The rotor of a mine flail is a steel tube, 245 mm outside with a 12 mm wall, that turns at 600 rpm. At each end a separate stub shaft carries it in its bearing, and this part joins stub and tube. It sits 106 mm inside the tube's mouth. The stub has an 80 mm spigot, 12 mm long, and a 148 mm flange, 20 mm thick, with eight M12 × 40 cap screws on a 126 mm circle. Each end passes up to 1 kN m of torque, along with constant blows from the hammers. Both stubs must run true to each other over more than 2 m, although the tube is neither round nor straight to better than a millimetre. The stubs must be replaceable. That makes 40 a year.

It is a thick ring, turned from S355 so that it welds well to the tube. The rim is 220.6 mm across for the nominal 221 mm bore, and is turned to suit each measured tube.

The thickness of 25 mm gives the cap screws 20 mm of thread, since their other 20 mm lie in the stub's flange. Eight screws at about 40 kN each, with a friction of 0.12 on a 63 mm radius, hold 2.4 kN m, so the joint doesn't slip at 1 kN m and the screws aren't sheared.

Truth between the two ends can't come from the tube or survive the welding. The face and the 80 mm bore are therefore left with 2 mm of stock, and both ends are cut in line once everything is welded. The bore then centres the stub's spigot and the face squares its flange, so a worn stub can be changed without machining the rotor again.

The part in FreeCAD (millimetres):

```python
"""Rotor end. z = 0 on its outer face. Its rim is turned to suit the measured tube, in which a jig centres it; face and pilot have 2 mm of stock on them for welding, and are cut in line with the other end once all is welded. It is drawn as finished, with stock = 0"""

import math
import FreeCAD as App
import Part
from FreeCAD import Vector

ROTOR_D = 245
ROTOR_WALL = 12
ROTOR_END_W = (1047, 1072)
STUB_PCD = 126
STUB_BOLTS = 8
STUB_END = 80


def polar(origin, radius, angle):
    return origin[0] + radius * math.cos(math.radians(angle)), origin[1] + radius * math.sin(math.radians(angle))


def heading(a, b):
    return math.degrees(math.atan2(b[1] - a[1], b[0] - a[0]))


def circle(pcd, count, start=0):
    return [polar((0, 0), pcd / 2, start + 360 * k / count) for k in range(count)]


def half(points):
    """Half the section of a turned piece, as radius and z; a third number chamfers that corner."""
    cut = []
    for before, point, after in zip(points[-1:] + points, points, points[1:] + points[:1]):
        cut += [polar(point, point[2], heading(point, near)) for near in (before, after)] if len(point) > 2 else [point]
    return Part.Face(Part.makePolygon([Vector(x, 0, z) for x, z in cut + cut[:1]]))


def bore(shape, points, way, d, length):
    return shape.cut([Part.makeCylinder(d / 2, length, point, way) for point in points])


def at_z(points, z):
    return [Vector(x, y, z) for x, y in points]


Z = Vector(0, 0, 1)
stock = 0

t, r = ROTOR_END_W[1] - ROTOR_END_W[0], ROTOR_D / 2 - ROTOR_WALL - 0.2
pad = [(STUB_END, 0), (STUB_END, stock)] if stock else []
section = half([(STUB_END / 2 - stock, -t), (r, -t, 1), (r, 0), *pad, (STUB_END / 2 - stock, stock, 1)])
end = section.revolve(Vector(0, 0, 0), Z, 360)
end = bore(end, at_z(circle(STUB_PCD, STUB_BOLTS), 0), -Z, 12, t)

result = end
Part.show(result)
```
